Needed: the removable top cover of a small robot car, above its controller. It must let warm air out and come off with a screwdriver. People also lean on it.

Datum: the roof's centre, x along the car.
- It lies between two upright rails, 5 thick, with inner faces at y = ±42 and outer faces at y = ±47.
- Each rail has three notches, 3 deep, at x = −32, 0 and 32, which are 7.2, 13.2 and 7.2 long. A trapped M3 nut sits under the middle of each, at y = ±44.5.
- The rails' level tops end at x = ±47.
- Load: a hand, 80 mm wide, presses on the middle with 100 N. The rails then bend, and their notches close on the roof with up to 180 N lengthwise.

Indoors; 2,000 a year.

Leaning hands set the thickness. I cut the roof from 3 mm acrylic by laser, as the outline and the air slots then cost only cutting time.

The plate is 94 by 83.2, which leaves 0.4 mm to each rail. Six ears reach across the rails into their notches, each with a 3.4 hole. They are 7, 13 and 7 wide, only 0.2 less than the notches, so that a bending rail soon bears on them and the roof shares its load. At 180 N an outer ear sees 180 × 2.9 / 24.5 = 21 MPa at its root.

Six slots, 71 by 3, let the air out. They run from rail to rail, so the strips between them stay whole in the direction in which the roof bends. 76 mm of width remains: 100 × 89 / 4 over 76 × 3² / 6 gives 20 MPa, against about 70 at break.

The part in build123d (millimetres):

```python
"""Roof."""

from build123d import *

SHEET = 3                         # plates that lie flat
UPRIGHT = 5                       # plates that stand and trap nuts
PLAY = 0.4
M3_HOLE = 3.4
RAIL_Y = 44.5
RAIL_IN, RAIL_OUT = RAIL_Y - UPRIGHT / 2, RAIL_Y + UPRIGHT / 2
ROOF_X = 47
ROOF_EARS = {-32: 7, 0: 13, 32: 7}                 # place: width
ROOF_SLOTS, ROOF_SLOT_PITCH, ROOF_SLOT = 6, 13, (71, 3)
SIDES = (1, -1)

with BuildPart() as plate:
    with BuildSketch():
        Rectangle(2 * ROOF_X, 2 * (RAIL_IN - PLAY))
        for x, width in ROOF_EARS.items():
            with Locations((x, 0)):
                Rectangle(width, 2 * RAIL_OUT + 1)
            with Locations(*[(x, s * RAIL_Y) for s in SIDES]):
                Circle(M3_HOLE / 2, mode=Mode.SUBTRACT)
        with GridLocations(ROOF_SLOT_PITCH, 0, ROOF_SLOTS, 1):
            SlotOverall(*ROOF_SLOT, rotation=90, mode=Mode.SUBTRACT)
    extrude(amount=SHEET)

result = plate.part
```
